Design the rocker for one side of a delivery robot; 400 a year, half for each side. Datum: pivot axis, y rearward, z up, in mm.

- Pivot: two flanged bushes, 17 outside, 11 long, on a fixed pin.
- Drive wheel: fixed 15 mm axle at y -78, z 23, inserted from below. A flat 6.5 under its centre rests on a 48 × 20 cap with two M5 screws at 30 pitch. Wheel load 450 N, 54.5 outboard.
- Castor: mounting face at z 31, M6 screws at y 68 and 116. Load 300 N, 24 inboard.
- Springs stand at y -86 and 92, z 47, on seats with 7.7 × 3 pegs.
- Damper: M6 screw at y -150, z 0, on the inboard side.
- Swing ±5.5°, ended by 20 mm rubber pads with undersides at z 23 (y -144) and z 86 (y 57).
- A plate fills z 28 to 31 from y -25 to 26, and ahead of y -131.

The rocker has to weave past a fixed plate: over it at the axle and castor, under it at the pivot. One profile, 25 mm thick and milled from aluminium bar, does this without joints.

A hump 16 mm above the plate's top leaves 16.5 mm of metal over the axle. Behind it the top drops 9 mm below the plate, and the 5.5° swing uses only about 3 mm of that. The section there is about 20 mm high, and 450 N at 46 mm gives some 12 MPa in bending. The wheel's 54.5 mm offset adds about 11 MPa in torsion.

The axle seat is a slot open downward. The arm's sole lies 0.3 mm above the axle's flat, so the cap clamps the axle before it meets the arm. The nose and a horn behind the pivot end in faces that lie flat on the rubber pads at full swing.

The damper's M6 thread goes right through, and the profile is the same from both faces, so one part serves left and right. Edges are broken by 0.4 mm for hands underneath.

CAD program (build123d, mm):

```python
"""Swing arm."""

from build123d import *

SHEET = 3
PLATE_Z = 70
EDGE_BREAK = 0.4
PLATE_TOP = PLATE_Z + SHEET
CASTOR_HOLES = 48
TYRE_D = 130
ARM_W = 25
ARM_BOSS = 14
ARM_TAIL = 16
TAIL_END = 31
ARM_TOP, ARM_BELLY, ARM_HUMP, CAP_ROOM = PLATE_TOP + ARM_TAIL, 61, 46, 31  # its top above and below the plate; half lengths of the hump over the axle and of the room under it
ARM_NOSE, ARM_RISER, HORN_W = (-82, 34), (110, 129), 16  # the nose's end and sole; from where to where the tail rises through the plate
PIVOT_Y = 78
PIVOT_Z = 42
BUSH_D = 17
SWING = 5.5  # the foot and the crest of a 5 degree ramp take 3.6
REAR_CASTOR_Y = 170
SPRING_L = 40
SPRING_YS = (-8, REAR_CASTOR_Y)
SEAT_FLANGE = (22, 2)
PEG_HOLE = (8, 4)
RAIL_Z = ARM_TOP + SPRING_L + 2 * SEAT_FLANGE[1]
DAMPER_Y = -72
PAD_T = 5
PAD_YS = (-66, 135)
AXLE_CAP_SCREW = 15
AXLE_FLAT = 6.5
AXLE_SHANK = 15
ARM_THREAD = 14
CORE = {3: 2.5, 4: 3.3, 5: 4.2, 6: 5, 8: 6.8}
FLIP = Rot(180, 0, 0)


def outline(*points):
    with BuildSketch() as sketch:
        with BuildLine():
            Polyline(*points, close=True)
        make_face()
    return sketch.sketch


def tapped(d, depth):
    Hole(d / 2, depth)
    Hole(CORE[d] / 2, depth + d / 2)


SIDES = (1, -1)
ARM_SOLE = TYRE_D / 2 - AXLE_FLAT + 0.3  # the cap bears on the axle's flat before it meets the arm
FROM_PIVOT = Pos(0, -PIVOT_Y, -PIVOT_Z)


def on_pad(y, z, swing):
    """The point of the arm that meets a pad under the height z, at y, when the arm has swung."""
    pivot = Vector(PIVOT_Y, PIVOT_Z)
    return pivot + (Vector(y, z - PAD_T) - pivot).rotate(Axis.Z, -swing)


def arm_profile():
    """The rocker, about its pivot: a nose under the plate, a hump over the axle, a belly under the plate, a horn under the rail, and the castor's tail."""
    tip, throat = (on_pad(y, PLATE_Z, -SWING) for y in (ARM_NOSE[0], -ARM_HUMP))
    horn = [on_pad(PAD_YS[1] + side * HORN_W / 2, RAIL_Z, SWING) for side in SIDES]
    keel, knee, end = PIVOT_Z - ARM_BOSS, ARM_SOLE - 10, REAR_CASTOR_Y + TAIL_END
    points = [  # each with its radius
        (tip, 2), ((tip.X, ARM_NOSE[1]), 6), ((-CAP_ROOM, ARM_NOSE[1]), 12), ((-CAP_ROOM, ARM_SOLE), 6.5), ((CAP_ROOM, ARM_SOLE), 6.5), ((CAP_ROOM, knee), 4),
        ((PIVOT_Y - ARM_BOSS, keel), 20), ((PIVOT_Y + ARM_BOSS, keel), 20), ((ARM_RISER[1], knee), 12), ((ARM_RISER[1], PLATE_TOP), 6.5), ((end, PLATE_TOP), 2), ((end, ARM_TOP), 2),
        ((horn[0].X, ARM_TOP), 6.5), (horn[0], 2), (horn[1], 2), ((ARM_RISER[0], PLATE_TOP), 12), ((ARM_RISER[0], ARM_BELLY), 6.5), ((ARM_HUMP, ARM_BELLY), 6.5),
        ((ARM_HUMP, ARM_TOP), 20), ((throat.X, ARM_TOP), 20), (throat, 6.5)]
    with BuildSketch() as profile:
        add(outline(*[point for point, radius in points]))
        for point, radius in points:
            fillet(profile.vertices().sort_by_distance(point)[0], radius)
        with Locations((0, TYRE_D / 2 - AXLE_SHANK)):
            SlotCenterToCenter(2 * AXLE_SHANK, AXLE_SHANK + 0.05, rotation=90, mode=Mode.SUBTRACT)
    return Pos(-PIVOT_Y, -PIVOT_Z) * profile.sketch


CAP_THREADS = [FROM_PIVOT * Pos(0, side * AXLE_CAP_SCREW, ARM_SOLE) * FLIP for side in SIDES]
TAIL_THREADS = [FROM_PIVOT * Pos(0, REAR_CASTOR_Y + side * CASTOR_HOLES / 2, PLATE_TOP) * FLIP for side in SIDES]
PEG_HOLES = [FROM_PIVOT * Pos(0, y, ARM_TOP) for y in SPRING_YS]
NOSE_THREAD = Plane((ARM_W / 2, DAMPER_Y - PIVOT_Y, 0), z_dir=(1, 0, 0))  # right through, so that one arm serves both sides

with BuildPart() as arm:
    with BuildSketch(Plane.YZ):
        add(arm_profile())
        Circle(BUSH_D / 2, mode=Mode.SUBTRACT)
    extrude(amount=ARM_W / 2, both=True)
    chamfer(arm.faces().filter_by(Plane.YZ).edges(), EDGE_BREAK)
    with Locations(*CAP_THREADS):
        tapped(5, ARM_THREAD)
    with Locations(TAIL_THREADS[0], NOSE_THREAD):
        Hole(3)
    with Locations(TAIL_THREADS[1]):
        tapped(6, ARM_THREAD)
    with Locations(*PEG_HOLES):
        Hole(PEG_HOLE[0] / 2, PEG_HOLE[1])

result = arm.part
```
